- Seals the mouth of a cast cover against a machined shield on a motor; IP67, with coolant and oil outside.
- The cover bears on the shield by four ears outside the sealed line, and leaves a gap of 1.55 mm for this part.
- Datum: the motor's axis. The cover's mouth is a ring from 86 to 92 mm across. On top it joins a box shape 41 wide that reaches 62 above the axis, with side walls 3 thick and a top wall 4 thick.
- A centring lip on the shield, 85.6 across, stands just inside the ring.
- The cover is taken off for service with the motor lying at any angle, and the part mustn't drop out.
- Needed: 20,000 a year.

The sealed line isn't round, so a stock O-ring would have to be coaxed round the box's corners. A flat gasket follows any outline, and a steel-rule die cuts it from sheet.

NBR resists the oil and coolant. The sheet is 2 mm thick, and the 1.55 gap presses it by 0.45, or 22%. Because the cover's ears meet metal, a heavy hand on the screws can't crush it further.

The plan covers the wall's full width: 3 mm round the ring and at the sides, 4 across the top. Its 86 mm inside leaves 0.2 mm to the centring lip, so the lip passes it as the cover goes on. Once pressed, the rubber keeps its volume and its 3 mm width grows to about 3.9 (3 x 2 / 1.55): it fills the 0.2 and bears on the lip, and the other 0.7 spreads outward, where it is free. Corners are rounded by 2.5 mm, which suits the bent steel rule.

At 3 mm wide it is limp and would slip off the wall during fitting. The sheet has an adhesive back, which bonds the gasket to the cover and keeps it there at service.

The part in CadQuery (millimetres):

```python
"""Cover gasket."""

import math

import cadquery as cq

COVER_D = 92
COVER_WALL = 3
COVER_GASKET = 2
PEDESTAL_W, PEDESTAL_TOP, PEDESTAL_WALL = 41, 62, 5


def keyhole(radius, width, top):
    """A disc with a straight-sided neck up to top, its corners rounded."""
    x = width / 2
    y = math.sqrt(radius**2 - x**2)
    return (
        cq.Workplane("XY")
        .moveTo(x, y)
        .lineTo(x, top)
        .lineTo(-x, top)
        .lineTo(-x, y)
        .threePointArc((0, -radius), (x, y))
        .close()
        .extrude(COVER_GASKET)
        .edges("|Z")
        .fillet(2.5)
    )


def cover_room():
    """The inside of the cover's mouth."""
    return keyhole(
        COVER_D / 2 - COVER_WALL,
        PEDESTAL_W - 2 * COVER_WALL,
        PEDESTAL_TOP - PEDESTAL_WALL + 1,
    )


gasket = keyhole(COVER_D / 2, PEDESTAL_W, PEDESTAL_TOP).cut(cover_room())

result = gasket
```
